Inside a flooded toy hull, one housing keeps a receiver and its lithium cell dry in two separate rooms, the receiver above. Datum: the housing's middle, z = 0 at the hull bosses' tops.

- Lid and battery cover each have a gasket groove 2.6 mm wide on a centreline of 72.2 x 41.2 mm, corner radius 7.1. Their faces lie at z +5 and -6.5. The housing must enter each groove by 1 mm.
- Lid: six 2 mm tapping screws at (±41.2, 7), (-23, ±25.7), (21, ±25.7).
- Cover, opened at every charge: four M2 screws at (±41.2, 0), (-8, ±25.7).
- Hull bosses at (-42, -9.5), (7, ±26.3).
- Board 58 x 35 x 1 mm, underside at z +2, screws at (-17, 14.2), (17, -14.2).
- Cell 42 x 20 x 9 mm, from x -12 to 30, leads forward.
- Battery socket 4.5 x 5.9 x 6 mm at x -20, with two pins up to the board.
- 1 m of water; 50,000 a year.

Two rooms back to back suggest one wall ring with a deck across it. I mould it in ABS, 1.8 mm thick. The mould parts at the deck, so neither sealing rim carries a parting line. The rims end at z +6 and -7.5, 1 mm inside the grooves.

The deck is closed except for two 1 mm holes for the battery socket's pins. The socket is bedded in a pocket there. The board's screw holes end blind in bosses that reach down into the cell's room, so they don't join the rooms.

The lid is seldom opened, so its screws cut into 1.6 mm pilot holes in 4.2 mm bosses. The cover comes off at every charge, so its four bosses are 6 mm across and take brass M2 inserts. All these stand outside the rims, where a screw can't leak.

A fence of 44 x 21.2 mm, 3 mm high, locates the cell and is open over 14 mm for the leads. The deck's corners are rounded by 0.7 mm.

The model, in CadQuery:

```python
"""Dry box. The brief's datum lies at x = 75, y = 0, z = 26 here, and -x is forward."""

import math
import cadquery as cq

DRAFT = 1
SCREW_L = 6
PILOT, CLEAR = 1.6, 2.4
PLAY = 0.3  # across a moulded piece in its seat
BOSS = 4.2
EAR = 5.4
INSERT_D = 3
INSERT_BOSS = 6
FLOOR = 1.2  # behind a blind hole, and round the battery socket
BOX_X, BOX_L, BOX_W, BOX_R, BOX_WALL = 75, 74, 43, 8, 1.8
BOX_Z0, DECK_Z, BOX_Z1 = 18.5, 26, 32  # lower rim, top of the deck between bay and board room, upper rim
TONGUE = 1
LID_Z, COVER_Z = BOX_Z1 - TONGUE, BOX_Z0 + TONGUE
EAR_OUT = 4.2
EAR_X, EAR_Y = BOX_L / 2 + EAR_OUT, BOX_W / 2 + EAR_OUT
LID_SCREWS = [(BOX_X - EAR_X, 7), (BOX_X + EAR_X, 7), *((x, y) for x in (52, 96) for y in (-EAR_Y, EAR_Y))]
COVER_SCREWS = [(BOX_X - EAR_X, 0), (67, -EAR_Y), (67, EAR_Y), (BOX_X + EAR_X, 0)]
BOX_SCREWS = [(33, -9.5), (82, -EAR_Y - 0.6), (82, EAR_Y + 0.6)]
CELL_L = 42
CELL_W = 20
CELL_X = 63
FENCE, FENCE_GAP = (CELL_L + 2, CELL_W + 1.2, 3), 14  # inside, for the largest such pack; the leads leave by the gap
RIB, ROOT_R = 1.1, 0.7
BOARD_T = 1
BOARD_Z = 28
BOARD_SCREWS = [(58, 14.2), (92, -14.2)]
BOARD_RESTS = [(x, -y) for x, y in BOARD_SCREWS]
SOCKET_X = 55
SOCKET = (4.5, 5.9, 6)
SOCKET_PITCH = 2
SOCKET_Z = BOARD_Z - FLOOR - 0.2  # its base is bedded in epoxy in a closed pocket of the deck, which only its two solid pins pass
HEADER_HOLE = 1
SIDES = (-1, 1)


def post(x, y, root, end, d, draft=DRAFT):
    """A boss or core pin along z, d across at its free end."""
    start, way = cq.Vector(x, y, root), cq.Vector(0, 0, end - root)
    tall = abs(end - root)
    if not draft:
        return cq.Solid.makeCylinder(d / 2, tall, start, way)
    return cq.Solid.makeCone(d / 2 + tall * math.tan(math.radians(draft)), d / 2, tall, start, way)


def bore(x, y, z0, z1, d):
    return post(x, y, z0, z1, d, 0)


def pilot(x, y, mouth, end, d=PILOT, draft=0.6):
    """A blind hole with a lead-in at its mouth, d across at half its depth."""
    narrow = d - abs(end - mouth) * math.tan(math.radians(draft))
    return [post(x, y, mouth, end, narrow, draft), post(x, y, mouth, mouth + math.copysign(0.4, end - mouth), d - 0.2, 40)]


def rounded(x, z, length, width, r):
    """A rounded rectangle centred at x on level z, ready to extrude."""
    plan = cq.Sketch().rect(length, width).vertices().fillet(r)
    return cq.Workplane("XY", origin=(x, 0, z)).placeSketch(plan)


def box_outline(grow, z):
    """The dry box's plan, grown all round, at level z."""
    return rounded(BOX_X, z, BOX_L + 2 * grow, BOX_W + 2 * grow, BOX_R + grow)


def ears(spots, width, z):
    """Tabs that reach from within the box's wall out to each screw."""
    tabs = cq.Workplane("XY", origin=(0, 0, z))
    for x, y in spots:
        if abs(y) > BOX_W / 2:  # on a flank
            tabs = tabs.moveTo(x, y - math.copysign(3, y)).slot2D(6 + width, width, 90)
        else:
            tabs = tabs.moveTo(x - math.copysign(3, x - BOX_X), y).slot2D(6 + width, width)
    return tabs


ceiling = DECK_Z - BOX_WALL
box = (
    box_outline(0, DECK_Z).extrude(BOX_Z1 - DECK_Z, taper=0.6)
    .union(box_outline(0, DECK_Z).extrude(BOX_Z0 - DECK_Z, taper=0.6))
    .union(ears(BOX_SCREWS, EAR, DECK_Z).extrude(BOX_WALL))
    .union(ears(LID_SCREWS, 1.2, ceiling).extrude(LID_Z - 0.3 - ceiling, taper=0.6))
    .union(ears(COVER_SCREWS, 1.2, DECK_Z).extrude(COVER_Z + 0.3 - DECK_Z, taper=0.6))
)
for x, y in LID_SCREWS:
    box = box.union(post(x, y, ceiling, LID_Z, BOSS))
for x, y in COVER_SCREWS:
    box = box.union(post(x, y, DECK_Z, COVER_Z, INSERT_BOSS))

# board room and battery bay
for floor, rim, side in ((DECK_Z, BOX_Z1 + 1, "<Z"), (ceiling, BOX_Z0 - 1, ">Z")):
    room = box_outline(-BOX_WALL, floor).extrude(rim - floor, taper=-0.6)
    box = box.cut(room.faces(side).edges().fillet(ROOT_R))

board_tip = BOARD_Z + BOARD_T - SCREW_L - 0.6
for x, y in BOARD_SCREWS:
    box = box.union(post(x, y, DECK_Z, BOARD_Z, BOSS))
    box = box.union(post(x, y, ceiling, board_tip - FLOOR, BOSS))
for x, y in BOARD_RESTS:
    box = box.union(post(x, y, DECK_Z, BOARD_Z, 2.5))

# a fence round the cell, open toward its leads
fence_x = CELL_X + CELL_L / 2
fence = (
    rounded(fence_x, ceiling, FENCE[0] + 2 * RIB, FENCE[1] + 2 * RIB, 1.5).extrude(-FENCE[2])
    .cut(rounded(fence_x, ceiling, FENCE[0], FENCE[1], 0.4).extrude(-FENCE[2]))
    .cut(cq.Workplane("XY", origin=(CELL_X, 0, ceiling)).rect(6, FENCE_GAP).extrude(-FENCE[2]))
)
box = box.union(fence)

# the battery socket's pocket
pocket = rounded(SOCKET_X, DECK_Z, SOCKET[0] + PLAY + 2 * FLOOR, SOCKET[1] + PLAY + 2 * FLOOR, FLOOR)
box = box.union(pocket.extrude(SOCKET_Z + FLOOR - DECK_Z, taper=DRAFT))
box = box.cut(
    cq.Workplane("XY", origin=(SOCKET_X, 0, SOCKET_Z + 0.05))
    .rect(SOCKET[0] + PLAY, SOCKET[1] + PLAY)
    .extrude(-SOCKET[2])
)

holes = [cut for x, y in LID_SCREWS for cut in pilot(x, y, LID_Z, ceiling + FLOOR)]
holes += [post(x, y, COVER_Z, DECK_Z - FLOOR, INSERT_D - 0.12, 0.6) for x, y in COVER_SCREWS]
holes += [cut for x, y in BOARD_SCREWS for cut in pilot(x, y, BOARD_Z, board_tip)]
holes += [bore(x, y, DECK_Z - 1, DECK_Z + 3, CLEAR) for x, y in BOX_SCREWS]
holes += [bore(SOCKET_X, s * SOCKET_PITCH / 2, SOCKET_Z, BOARD_Z, HEADER_HOLE) for s in SIDES]
for hole in holes:
    box = box.cut(hole)

result = box
```
